- Turns the output shaft of a breaker's spring mechanism. On one pin it joins three rods: the opening spring's, the drive rod to the poles, and a damper's.
- Shaft: 39.06 across, made to t6 (39.048 to 39.064), with a seat 100 long that ends at a shoulder 46 mm from the rods' middle plane. A key 12 wide and 80 long stands 3 mm proud.
- Pin: 20 across, 120 mm from the shaft's axis and 150° round from the key.
- Rod eyes: three side by side, each 20 wide, at 21 mm pitch, up to 46 across.
- Motion: 60° in about 40 ms.
- Loads: the spring pulls an outer eye with 12.5 kN, at 104 mm from the shaft. The damper brakes 1,010 J over 40 mm at the other outer eye.
- Dry cabinet; 200 a year.

Three rods on one pin call for a wide fork. Its gap is 63 mm, three pitches of 21, between cheeks 12.5 mm thick. The gap's floor lies 62 mm from the pin, so the 23 mm radius of the eyes turns freely.

Cut from solid, most of the steel would become chips. I therefore investment cast it in 42CrMo4 and finish only the bore, keyway and pin holes.

The damper brakes with 1,010/0.04 = 25 kN on average. If the nearer cheek took its full 78% share with no relief from the other rods, it would bend with about 180 MPa at its root.

The spring's torque is 12.5 x 104 = 1,300 N m. The bore is 39.00 on a 39.06 shaft, so the hub, 92 long and 66 across but for its last 2 mm at each end, is shrunk on. At a friction of 0.12, and less the keyway's share, it holds about 2,500 N m at these sizes. The bore is made to H7, so it may be 39.025 on a shaft of 39.048. That leaves 0.023 mm of interference, which holds only about 950 N m. The key sets the angle, and then also carries the other 350 N m, with about 80 MPa on its side.

CAD program (CadQuery, mm):

```python
"""Output lever. Shrunk on its shaft; its pin is pressed in on retaining compound."""

from math import acos, cos, degrees, radians, sin
import cadquery as cq


def polar(r, angle, centre=(0, 0)):
    return centre[0] + r * cos(radians(angle)), centre[1] + r * sin(radians(angle))


CRANK_R, FORK_ROOT, SWING = 120, 58, 60
LEVER_ANGLE = 180 - SWING / 2
COUPLING_L = 110
KEY_W = 12
KEYWAY_D = 3.3
LEVER_SEAT = 39
EYE_PITCH = 21
PIN_D = 20
OUTPUT_FORK = 88


def arm(hub_r, length, end_r):
    """A lever's outline: two circles and their tangents."""
    end, lean = (length, 0), degrees(acos((hub_r - end_r) / length))
    return (
        cq.Workplane("XY")
        .moveTo(*polar(hub_r, lean))
        .threePointArc((-hub_r, 0), polar(hub_r, -lean))
        .lineTo(*polar(end_r, -lean, end))
        .threePointArc((length + end_r, 0), polar(end_r, lean, end))
        .close()
    )


def forked_lever(hub_d, hub_l, width, gap, pin, angle):
    """A lever as it is cast, but for its bore."""
    hub = cq.Workplane("XY").circle(hub_d / 2).extrude(hub_l / 2, both=True)
    casting = arm(hub_d / 2 + 2, CRANK_R, pin / 2 + 13).extrude(width / 2, both=True).union(hub)
    # The edges along which the hub stands on the level faces
    casting = (
        casting.edges("%CIRCLE")
        .filter(lambda e: abs(e.radius() - hub_d / 2) < 0.01 and abs(abs(e.Center().z) - width / 2) < 0.01)
        .fillet(1.5)
    )
    return casting.cut(fork_gap(gap)).rotate((0, 0, 0), (0, 0, 1), angle)


def fork_gap(gap):
    return (
        cq.Workplane("XZ")
        .center(FORK_ROOT + 200, 0)
        .rect(400, gap)
        .extrude(400, both=True)
        .edges("|Y")
        .fillet(2)
    )


casting = forked_lever(62, OUTPUT_FORK + 4, OUTPUT_FORK, 3 * EYE_PITCH, PIN_D, LEVER_ANGLE)

bore = cq.Workplane("XY").circle(LEVER_SEAT / 2).extrude(COUPLING_L, both=True)
pin_hole = (
    cq.Workplane("XY")
    .moveTo(*polar(CRANK_R, LEVER_ANGLE))
    .circle(PIN_D / 2)
    .extrude(COUPLING_L, both=True)
)
keyway = cq.Workplane("XY").box(
    LEVER_SEAT / 2 + KEYWAY_D, KEY_W, 2 * OUTPUT_FORK, centered=(False, True, True)
)

result = casting.cut(bore).cut(pin_hole).cut(keyway)
```
